The cross beam of a needle gantry is driven and guided at one end. This block closes the other end and rests on a second fixed rod, 212 mm from the first. The two fixed rods may be a few tenths of a millimetre out of parallel, and the gantry must not jam.

Datum: the axis midway between the beam's rods, at the block's inner face; x rearwards, y outwards, z up.

- Beam: two 8 mm rods along y at x 0, z ±26, tapped M4 in their ends.
- Fixed rod: ground stainless, 9.95 mm, along x at y 10, z 42.

Limits: x 15 by a thin tube behind, z -38 by a wall below, y 25 by the ends of screws inside the cover. A carriage stops against the inner face. With the needle over the furthest vials, this end is pushed up with 38 x 188/212 = 34 N. It runs dry, among solvent vapour, over 248 mm. Make 200 a year.

A second closed bearing would fight the first whenever the fixed rods are not parallel. So this block holds its rod only from above and below, in a fork that is open outwards.

The fork is 10.05 mm high for a 9.95 mm rod, which leaves 0.1 mm of play in height. It is 11.5 mm deep: its floor stays 0.5 mm clear of the rod, and its lips reach 1 mm past it. The rod can therefore wander by a few tenths either way.

Acetal slides dry on ground stainless, so the fork needs no bush. The fork's faces are flat, so the rod touches them along a line, with 34/24 = 1.4 N per mm of the block's length. With 3300 MPa for acetal (2900 MPa, held sideways) and the rod's radius of 4.98 mm, the peak pressure is sqrt(1.4 x 3300/(3.14 x 4.98)) = 17 MPa. Acetal yields at about 65 MPa, and the gantry stands still while the needle presses. I mill it from the solid, with no mould.

The beam's rods sit 10 mm deep in flat-bottomed seats. The remaining 6 mm of the 16 mm thickness takes the clamping of their M4 screws, through 4.5 mm holes. Between the upper seat and the fork 7 mm of material is left.

CAD program (OpenSCAD, mm):

```openscad
// Right block. Origin at the brief's datum, but y runs inwards here:
// the block lies at negative y, and the fixed rod at y = -10.

$fn = 96;

M4_HOLE = 4.5;
X_ROD_D = 10;
Y_ROD_D = 8;
X_ROD_Z = 324;
Y_AXIS_Z = 282;
Y_ROD_STEP = 26;
ROD_SEAT = 10;
RIGHT_BLOCK = [[-11, 13], [-16, 0], [-34, 54]];

ROD_UP = X_ROD_Z - Y_AXIS_Z;
FORK_W = X_ROD_D + 0.05;
FORK_DEPTH = 11.5;
BLOCK_R = 2;

eps = 0.01;

xs = RIGHT_BLOCK[0];
ys = RIGHT_BLOCK[1];
zs = RIGHT_BLOCK[2];

// Block with its edges along y rounded
module rounded_block() {
    translate([0, ys[1], 0])
        rotate([90, 0, 0])
            linear_extrude(ys[1] - ys[0])
                offset(r = BLOCK_R) offset(delta = -BLOCK_R)
                    translate([xs[0], zs[0]])
                        square([xs[1] - xs[0], zs[1] - zs[0]]);
}

// Bore from the y = 0 face towards -y
module bore(d, depth) {
    translate([0, eps, 0])
        rotate([90, 0, 0])
            cylinder(d = d, h = depth + eps);
}

module fork() {
    translate([xs[0] - eps, ys[0] - eps, ROD_UP - FORK_W / 2])
        cube([xs[1] - xs[0] + 2 * eps, FORK_DEPTH + eps, FORK_W]);
}

difference() {
    rounded_block();
    for (z = [-Y_ROD_STEP, Y_ROD_STEP])
        translate([0, 0, z]) {
            bore(M4_HOLE, ys[1] - ys[0] + eps);
            bore(Y_ROD_D, ROD_SEAT);
        }
    fork();
}
```
